In an indoor robot's sloping console one structural member, 20 a year, joins everything to the lift carriage, whose M6 screws stand at (±191, 62) and (±191, 168), with x across and v down the slope. It carries a monitor on M4 screws at (±120, -33) and (±120, 253), on which a customer leans with 200 N; shells on M4 screws at (±160, -122), (±194, -48), (±184, 212) and (±72, -194), the first six adjustable sideways; and drawer brackets on M4 at x = ±143, v = 75, 165 and 255. Three hooks 12 wide, with 8 mm toes, catch its underside at (0, 317) and (±182, 25). Small electronic units sit on both faces, and moulded plugs pass at (0, -155) and (-12, 262) in 30 mm bushes.

All these seats lie in one sloping plane, so a flat plate does the job with one laser cut and no bends. It is 5052 aluminium, 6.35 thick, 424 × 547 overall. That thickness gives M4 threads 1.6 diameters, so monitor, brackets and most units screw straight into it.

A 250 × 200 window behind the monitor saves weight and passes cables. It leaves a strip on each side, about 79 wide net of the M6 hole. With 200 N on the monitor's upper lugs, 95 from the nearest carriage screws, the moment is 19,000 N·mm and the two strips see 18 MPa; the yield is 193.

The six adjustable shell screws get 5.5 holes and the rear two 4.5, so those locate. Each hook has a slot 14 × 22: it drops through, then slides forward under the plate.

CAD program (build123d, mm):

```python
"""Console frame. y is v, down the slope; the plate's top face lies at z = -40."""

from build123d import *

HOOK_V = 317
HOOK_W = 12
HOOK_TOE = 8
SIDE_HOOK = (182, 25)  # two more hooks, one on each side
SCREEN_V = 110
TICKET_EYE = (-68, 288)
HEAD_CABLE_HOLE = ((0, -155), 30)
HEAVY = 6.35
GROMMET_D = 30
TAB_BOLTS = (191, (62, 168))
CLIP_REACH = 16
BOARD_HOLES = (110, 90)
FRAME_TOP = -40
FRAME_UNDER = FRAME_TOP - HEAVY
FRAME_PLAN = ((70, 335), (134, 302), (196, 222), (212, 170), (212, 0), (206, -60), (172, -136), (88, -212))
POD_LEDGES, REAR_LEDGE = ((160, -122), (194, -48), (184, 212)), (72, -194)
SCREEN_EARS = (240, 286)
NFC_AT = (54, 286)
NFC_HOLES = 76
TICKET_SCANNER_HOLES = 58
MODEM_AT = (-72, -84)
MODEM_HOLES = 100
HUBS_AT = ((72, -84), (72, -64))
HUB_HOLES = 124
AMPLIFIER_AT = (72, -148)
AMPLIFIER_HOLES = 64
CONSOLE_BOARD_AT = (-72, -92)
FRAME_GROMMETS = (HEAD_CABLE_HOLE[0], (-12, 262))
HANGING_X = 143
HANGING_V = (75, 165, 255)
DRAWER_GROMMET, DRAWER_CLIP_V = (76, 832.5), 226
CLEAR = {3: 3.4, 4: 4.5, 5: 5.5, 6: 6.6, 8: 9}
CLINCH = {3: (4.2, 6.3, 1.5), 4: (5.4, 7.9, 2), 5: (6.4, 8.7, 2), 6: (8.7, 11, 4)}  # shank, body, height


def both_sides(points):
    return [(side * x, *rest) for side in (-1, 1) for x, *rest in points]


def grid(dx, dy, x=0, y=0):
    return [(x + i * dx / 2, y + j * dy / 2) for i in ((-1, 1) if dx else (0,)) for j in ((-1, 1) if dy else (0,))]


def outline(points, radii=0):
    """A face through points, with its corners rounded: one radius, or one for each corner."""
    face = Face(Wire.make_polygon([(*p, 0) for p in points]))
    for point, radius in zip(points, radii if isinstance(radii, (list, tuple)) else [radii] * len(points)):
        if radius:
            face = face.fillet_2d(radius, [face.vertices().sort_by_distance((*point, 0))[0]])
    return face if face.normal_at().Z > 0 else -face


def window(w, h, r, x=0, y=0):
    return outline([(x - w / 2, y - h / 2), (x + w / 2, y - h / 2), (x + w / 2, y + h / 2), (x - w / 2, y + h / 2)], r)


def punched(points, d):
    """Discs to take out of a sketch."""
    return [Face(Wire.make_circle(d / 2, Plane((x, y, 0)))) for x, y in points]


TAB_HOLES = both_sides([(TAB_BOLTS[0], v) for v in TAB_BOLTS[1]])
SHIMMED = both_sides(POD_LEDGES)
ON_FRAME = grid(NFC_HOLES, 0, *NFC_AT) + grid(TICKET_SCANNER_HOLES, 0, *TICKET_EYE) + grid(MODEM_HOLES, 0, *MODEM_AT) + grid(HUB_HOLES, 0, *HUBS_AT[0])
UNDER_FRAME = grid(HUB_HOLES, 0, *HUBS_AT[1]) + grid(AMPLIFIER_HOLES, 0, *AMPLIFIER_AT)
FRAME_STANDOFFS = grid(*BOARD_HOLES, *CONSOLE_BOARD_AT)
FRAME_CLIPS = both_sides([(DRAWER_GROMMET[0] - CLIP_REACH, DRAWER_CLIP_V)])
HANGING_SCREWS = both_sides([(HANGING_X, v) for v in HANGING_V])
SCREEN_HOLES = grid(*SCREEN_EARS, 0, SCREEN_V)
HOOKS = [(0, HOOK_V), *both_sides([SIDE_HOOK])]

with BuildPart() as frame:
    with BuildSketch(Plane.XY.offset(FRAME_UNDER)):
        add(outline([*FRAME_PLAN, *((-x, v) for x, v in FRAME_PLAN[::-1])], 30))
        add(punched(ON_FRAME + UNDER_FRAME + SCREEN_HOLES + FRAME_CLIPS + HANGING_SCREWS, 4), mode=Mode.SUBTRACT)  # tapped
        add(punched(FRAME_STANDOFFS, CLINCH[3][0]), mode=Mode.SUBTRACT)
        add(punched(SHIMMED, 5.5) + punched(both_sides([REAR_LEDGE]), CLEAR[4]), mode=Mode.SUBTRACT)
        add(punched(TAB_HOLES, CLEAR[6] + 1) + punched(FRAME_GROMMETS, GROMMET_D), mode=Mode.SUBTRACT)
        add([window(250, 200, 25, 0, SCREEN_V), *(window(HOOK_W + 2, 2 * HOOK_TOE + 6, 0, x, v - HOOK_TOE - 2) for x, v in HOOKS)], mode=Mode.SUBTRACT)
    extrude(amount=HEAVY)

result = frame.part
```
